Behind the barrel of a powder-filled extinguishing bomb, the body narrows to its tail. Design that rear section; the powder also goes in through it.

Datum: rear face of this part, z forward along the bomb.
- The barrel starts at z = 248. It is 391 inside, of 2.5 aluminium sheet.
- On landing the barrel's two sides swing outward. Only its top 90° stays fixed to this part. Soft 4 mm rivets hold the lower corners until then, at z = 258, 3° either side of the bottom. A bead of non-setting butyl seals the lap where it is not welded.
- A tail tube, 120 outside and 116 inside, stands square on the rear face and carries the fins.
- A rubber bung for a 50 mm hole in 2.5 sheet closes the filling hole, reached through the tail tube.
- The bomb holds 90 kg of powder, and hangs outdoors.
- One per bomb, 60 bombs a year.

The tail tube needs a flat seat and the barrel needs a skirt that its sides can leave, so the section is a cone between the two. It is spun from 2.5 mm 5052 sheet, which welds to both neighbours and suits the bung. Drawing 391 mm down to a small end is too much for one pass, so it takes two stages.

The wall leans 29° from the axis. The rear corner has a 9 mm radius, which leaves a flat of about 60.7 mm radius, just enough for the 120 mm tube to stand on. At the front a 24 mm radius leads into a straight skirt, 391 mm across, which runs 20 mm inside the barrel.

The 50 mm filling hole is in the middle of the flat, so the tube shields the bung. Two 4.2 mm holes in the skirt take the corner rivets. It is painted after welding.

The model, in build123d:

```python
"""Bomb cone. The bottom of the bomb lies toward +x."""

import functools
import math
from build123d import *

piece = functools.cache


def sin(angle):
    return math.sin(math.radians(angle))


def cos(angle):
    return math.cos(math.radians(angle))


def tan(angle):
    return math.tan(math.radians(angle))


def polar(r, angle, *z):
    return (r * cos(angle), r * sin(angle), *z)


BOMB_D = 396
BOMB_WALL = 2.5
CONE_L, CONE_R, CONE_SKIRT, FILL_D = 248, 66, 18, 50
SKIRT_R, SKIRT_LAP, SKIRT_BLEND = BOMB_D / 2 - BOMB_WALL, 20, 24  # the skirts of nose and cone run on inside the barrel
RIVET_L = 11
RIVET_HOLE = 4.2
RIVET_ANGLE = 3


def outline(points):
    """A face through (x, y) or (x, y, corner radius)."""
    face = Face(Wire.make_polygon([p[:2] for p in points]))
    for x, y, r in (p for p in points if len(p) > 2):
        face = face.fillet_2d(r, [face.vertices().sort_by_distance((x, y))[0]])
    return face if face.normal_at().Z > 0 else -face


def half(points):
    """The half section (radius, z) of a round piece."""
    return Plane.XZ * outline(points)


def facing(point, way, x=None):
    """A place whose z points along way."""
    return Plane(Vector(point), x_dir=x, z_dir=way).location


def radial(r, angle, z):
    return facing(polar(r, angle, z), polar(1, angle, 0))


def corner_spots(z):
    """The rivets of both flaps on one skirt."""
    return [radial(BOMB_D / 2, a, z) for a in (RIVET_ANGLE, -RIVET_ANGLE)]


def cone_rows(wall):
    """From the flat end to the rim."""
    r = SKIRT_R
    lean = math.degrees(math.atan((r - CONE_R) / (CONE_L - CONE_SKIRT)))
    return [(CONE_R - wall * tan(45 - lean / 2), wall, 9 - wall), (r - wall, CONE_L - CONE_SKIRT + wall * tan(lean / 2), SKIRT_BLEND - wall), (r - wall, CONE_L + SKIRT_LAP)]


@piece
def make_bomb_cone():
    with BuildPart() as p:
        revolve(half([(FILL_D / 2, 0), *cone_rows(0), *cone_rows(BOMB_WALL)[::-1], (FILL_D / 2, BOMB_WALL)]), Axis.Z)
        with Locations(corner_spots(CONE_L + SKIRT_LAP / 2)):
            Hole(RIVET_HOLE / 2, RIVET_L)
    return p.part


result = make_bomb_cone()
```
